At each rear corner of a simulator's boarding balcony, a short guard closes the gap beside the drop, 24 in a year's output.

It stands on two steel foot plates, 12 mm thick, on a steel deck. Their fixing points are 510 mm apart, and their tops are the datum. The guard's highest line must be at least 1,100 mm above the deck, that is 1,088 mm above the datum. A toe board and a knee bar, both steel boxes 20 mm thick and 100 mm high, join its outer side for good, centred 50 and 548 mm above the datum.

People pass it with bags, so it should have no sharp corners. It must stand 890 N, level, at the top, taken by one upright alone. The air is dry.

I make the two uprights and the handrail from one tube, bent into a hoop. That leaves no joint at hand height, and the corners are round. The bends have a 130 mm radius, about three times the 42.4 mm diameter, which is gentle enough to keep the tube from flattening badly. A straight grip of 510 − 260 = 250 mm is left between them.

The tube's centre is 1,070 mm above the datum, so its top is at 1,091 mm, or 1,103 mm above the deck.

The weak section is the weld at the foot. With a 4 mm wall the section modulus is 4,241 mm³, and 890 × 1,070 / 4,241 = 225 N/mm². S355 carries that with a factor of 1.6. An aluminium tube of the same size would be softened by this very weld. Steel also joins directly to the plates, the toe board and the knee bar. The hoop is painted once they are all welded.

The model, in FreeCAD:

```python
"""Corner rail."""

import math

import FreeCAD as App
import Part
from FreeCAD import Vector

RAIL_D = 42.4
RAIL_BEND = 130
BALCONY_H = 1070
HOOP_WALL = 4
RAILS = {"Balcony rail": 1960, "Corner rail": 510}  # hoops of tube, between their legs
piece = "Corner rail"

length = RAILS[piece]
bend_z = BALCONY_H - RAIL_BEND
d = RAIL_BEND * math.sqrt(0.5)

# Centre line of the hoop: up, across and down, with a bend at each corner
p1 = Vector(0, 0, 0)
p2 = Vector(0, 0, bend_z)
p3 = Vector(RAIL_BEND, 0, BALCONY_H)
p4 = Vector(length - RAIL_BEND, 0, BALCONY_H)
p5 = Vector(length, 0, bend_z)
p6 = Vector(length, 0, 0)
mid1 = Vector(RAIL_BEND - d, 0, bend_z + d)
mid2 = Vector(length - RAIL_BEND + d, 0, bend_z + d)

path = Part.Wire([
    Part.LineSegment(p1, p2).toShape(),
    Part.Arc(p2, mid1, p3).toShape(),
    Part.LineSegment(p3, p4).toShape(),
    Part.Arc(p4, mid2, p5).toShape(),
    Part.LineSegment(p5, p6).toShape(),
])

outer = Part.Wire([Part.makeCircle(RAIL_D / 2)])
inner = Part.Wire([Part.makeCircle(RAIL_D / 2 - HOOP_WALL)])

# Sweep as solids, then hollow out the tube
rail = path.makePipeShell([outer], True, False)
bore = path.makePipeShell([inner], True, False)

result = rail.cut(bore)
Part.show(result)
```
